A wall printer's electrical units, about 4.2 kg, are wired on the bench on this part, which then goes through the cabinet's 320 × 764 mm door opening. It fastens to four M5 posts that stand 8.5 mm off the inside of the cabinet's back, 280 mm apart across and 665 mm apart in height, the lower pair 65 mm above the cabinet's bottom; plugs fill the back wall up to 50 mm and air slots start at 747 mm. Three power supplies have M4 threads in their backs, eight in all; a filter, two drivers, a computer and a terminal rail have ten M4 holes to be screwed from the front; and a circuit board needs four M3 seats 6 mm off the surface, all for 300 cabinets a year.

A flat plate of 300 × 685 mm passes the door and sits between plugs and air slots. At 2 mm thick, in galvanised DX51D, it needs neither bends nor paint: laser cutting is the only forming step.

Four kinds of hole match the ways of fastening:

- four of 5.5 mm, 10 mm in from the edges, for the posts
- eight of 4.5 mm for the supplies, screwed from behind, where the 8.5 mm gap has room for low screw heads
- ten of 5.4 mm for M4 clinch nuts, so the other units can be changed from the front with the plate in place
- four of 4.2 mm for pressed-in M3 standoffs under the board

The steel is thick enough to hold clinched nuts, which spares tapping short threads in thin sheet. Corners have a 4 mm radius for safe handling.

The part in CadQuery (millimetres):

```python
"""Back plate, seen from the door: x = y = 0 is its lower left corner, 55 above the cabinet's bottom, and z = 0 is its rear face, on the posts."""

import cadquery as cq

CLEAR = {3: 3.4, 4: 4.5, 5: 5.5, 6: 6.6, 8: 9}
PANEL = (300, 685, 2)
PANEL_SCREWS = [(u, v) for u in (10, PANEL[0] - 10) for v in (10, PANEL[1] - 10)]
# Units: at, size, screws
SUPPLIES = {"Supply 48 V": ((80, 130), (124, 225, 41), [(u, v) for u in (-25, 25) for v in (-75, 75)]),
            "Supply 24 V": ((215, 88), (97, 129, 30), [(0, -39), (0, 39)]),
            "Supply 42 V": ((215, 220), (82, 99, 30), [(0, -27), (0, 27)])}
FLANGED = {"Mains filter": ((48, 440), (44, 60, 30), [(0, -37), (0, 37)]),
           "Servo driver": ((135, 460), (85, 116, 35), [(0, -65), (0, 65)]),
           "Stepper driver": ((238, 460), (76, 98, 34), [(0, -56), (0, 56)]),
           "Computer": ((88, 612), (120, 110, 45), [(0, -62), (0, 62)])}
MAIN_BOARD = ((225, 610), (110, 130, 1.6), [(u, v) for u in (-50, 50) for v in (-60, 60)])
DIN_RAIL = ((150, 325), (260, 35, 7.5), [(-122, 0), (122, 0)])  # EN 60715


def unit_spots(units):
    return [(at[0] + u, at[1] + v) for at, size, screws in units for u, v in screws]


PANEL_NUTS = unit_spots([*FLANGED.values(), DIN_RAIL])

w, h, t = PANEL
result = (
    cq.Workplane("XY")
    .box(w, h, t, centered=False)
    .edges("|Z").fillet(4)
    .faces(">Z").workplane(origin=(0, 0, 0))
    .pushPoints(PANEL_SCREWS).hole(CLEAR[5])
    .pushPoints(unit_spots(SUPPLIES.values())).hole(CLEAR[4])
    .pushPoints(unit_spots([MAIN_BOARD])).hole(4.2)
    .pushPoints(PANEL_NUTS).hole(5.4)
)
```
